A robot's shoulder has a flat cheek on each side. One side carries a belt drive, the other moving cables, and both must be closed against dust and fingers. I'd like one cover that fits either side.

Datum: the middle of the cheek's lower lobe, with x toward the shoulder axis at x 139 and height measured from the cheek. The cheek is two lobes of R78 about x 0 and x 139, drawn in to a half width of 63 between them. It has M4 threads at x −5 and 144, y ±71.

Pulleys stand at x −3 and 139; their shafts reach 28 mm above the cheek, and so do the cables. The arm's width leaves 32 mm in all. The cover comes off for belt service. We need 1000 a year.

At 1000 a year, one mould for both sides is worth having, so outline and screws are symmetrical about the line between the lobes. ABS takes the occasional knock and moulds well at an even 2.5 mm wall.

The cover is 32 mm high. Inside that leaves 29.5 mm, or 1.5 mm over the shafts. It follows the cheek's waisted outline, with 1.2° of draft and an outer edge rounded to R13.

The screws lie close to the rim. A closed well there would break out through the rounded edge and leave a thin sliver, so each well is open to the side as a scallop with its own 1.5 mm wall. The heads sit 23.5 mm above the cheek on hollow posts, and the screws clamp through these posts rather than bending the roof. With only the screw's hole in them, the posts would be too thick beside a 2.5 mm wall: 3.3 mm at the sides of the hole and up to 4.6 mm toward the rim, which would leave sink marks on the outside. So each post is cored from the open side, up to 3 mm below the screw's head. The core is 7 mm wide and 8 mm long, with the extra 1 mm toward the rim and 0.5° of draft; that leaves 2 to 2.6 mm at its sides and toward the rim. Its end toward the rim is square: a round one would leave up to 3.9 mm where the post joins the rim wall, and this leaves about 3.2 mm. The gate is at the rim, where its mark is least seen.

CAD program (FreeCAD, mm):

```python
"""Shoulder cover."""

import math
import FreeCAD as App
import Part
from FreeCAD import Vector


def polar(r, angle, at=(0, 0)):
    return at[0] + r * math.cos(math.radians(angle)), at[1] + r * math.sin(math.radians(angle))


def four(a, b, at=(0, 0)):
    return [(at[0] + i * a, at[1] + j * b) for i, j in ((1, 1), (-1, 1), (-1, -1), (1, -1))]


def grown(outline, by):
    return [(a, b, r + by) for a, b, r in outline]


def slot(at, travel, width):
    return [(at[0] - travel / 2, at[1], width / 2), (at[0] + travel / 2, at[1], width / 2)]


def arcs(outline):
    """Each circle's share of an outline: its start, middle and end."""
    def normal(p, q):
        return math.degrees(math.atan2(q[1] - p[1], q[0] - p[0]) - math.acos((p[2] - q[2]) / math.dist(p[:2], q[:2])))

    shares = []
    for before, circle, after in zip(outline[-1:] + outline[:-1], outline, outline[1:] + outline[:1]):
        start, end, r = normal(before, circle), normal(circle, after), circle[2]
        sweep = (end - start) % 360 if r > 0 else -((start - end) % 360)
        shares.append([polar(r, start + sweep * k / 2, circle) for k in range(3)])
    return shares


DRAFT = 1.2
LEAN = math.tan(math.radians(DRAFT))
CLEAR = {2.5: 2.9, 3: 3.4, 4: 4.5, 5: 5.5, 6: 6.6, 8: 9, 10: 11, 12: 14}
HEAD = {2.5: 4.5, 3: 5.5, 4: 7, 5: 8.5, 6: 10, 8: 13, 10: 16, 12: 18}  # ISO 4762
COVER_WALL, SCALLOP_PLAY = 2.5, 1
POST_CORE, POST_ROOF = [(0, 0, 3.5), (3.5, -2.5, 1), (3.5, 2.5, 1)], 3  # hollows a screw's post from below, with its square end toward the rim; what is left under the head
CORE_LEAN = math.tan(math.radians(0.5))
SHOULDER_COVER_SEAT = 23.5
CHEEK_OUT = 81
SHOULDER_HALF = 113
LOBE_R, LOBES, WAIST_HALF, WAIST_R = 78, 139, 63, 76
SHOULDER_COVER = [(0, 0, LOBE_R), (LOBES / 2, -WAIST_HALF - WAIST_R, -WAIST_R), (LOBES, 0, LOBE_R), (LOBES / 2, WAIST_HALF + WAIST_R, -WAIST_R)]
SHOULDER_COVER_SCREWS, SHOULDER_COVER_SCALLOPS = four(LOBES / 2 + 5, 71, (LOBES / 2, 0)), (86, 94, -94, -86)  # a screw's well is open to the edge at this angle
SHOULDER_COVER_EDGE = 13


def wire(level, outline):
    """An outline, laid at a level."""
    shares = [[Vector(x, y, level) for x, y in share] for share in arcs(outline)]
    edges = []
    for (start, middle, end), following in zip(shares, shares[1:] + shares[:1]):
        edges.append(Part.Arc(start, middle, end).toShape())
        edges.append(Part.LineSegment(end, following[0]).toShape())
    return Part.Wire(edges)


def tapered(outline, *steps):
    """A body through the outline, grown at each of the steps (level, growth)."""
    return Part.makeLoft([wire(level, grown(outline, growth)) for level, growth in steps], True, True)


def dish(outline, height, edge, inset=0):
    """A drafted, round-edged solid on z = 0; with an inset, the room inside it."""
    top = height - inset
    body = tapered(grown(outline, -inset), (0, 0), (top, -top * LEAN))
    return body.makeFillet(edge - inset, [e for e in body.Edges if e.CenterOfMass.z > top - 0.01])


def scallop(d, seat, height, wall=0):
    """A well that is open to the cover's edge, toward +x, and the core of the post under it; with a wall, the boss round both."""
    r, hole = HEAD[d] / 2 + SCALLOP_PLAY + wall, CLEAR[d] / 2
    outline, top = slot((r, 0), 2 * r, 2 * r), (height, (height - seat) * LEAN)
    if wall:
        return tapered(outline, (0, -seat * LEAN), top)
    core = seat - POST_ROOF
    return tapered(outline, (seat, 0), top).fuse([
        Part.makeCone(hole, hole + seat * LEAN, seat),
        tapered(POST_CORE, (0, 0), (core, -core * CORE_LEAN)),
    ])


def shell(outside, inside, screws, d, seat, height, scallops):
    """A cover from its outside and its room, with a boss and a well for each screw."""
    def placed(shape):
        return [shape.rotated(Vector(0, 0, 0), Vector(0, 0, 1), turn).translated(Vector(x, y, 0))
                for (x, y), turn in zip(screws, scallops)]

    room = inside.cut(placed(scallop(d, seat, height, 1.5)))
    return outside.cut(room).cut(placed(scallop(d, seat, height)))


outline = SHOULDER_COVER
height = SHOULDER_HALF - CHEEK_OUT
edge = SHOULDER_COVER_EDGE
screws = SHOULDER_COVER_SCREWS
seat = SHOULDER_COVER_SEAT
scallops = SHOULDER_COVER_SCALLOPS

result = shell(dish(outline, height, edge), dish(outline, height, edge, COVER_WALL), screws, 4, seat, height + 1, scallops)
Part.show(result)
```
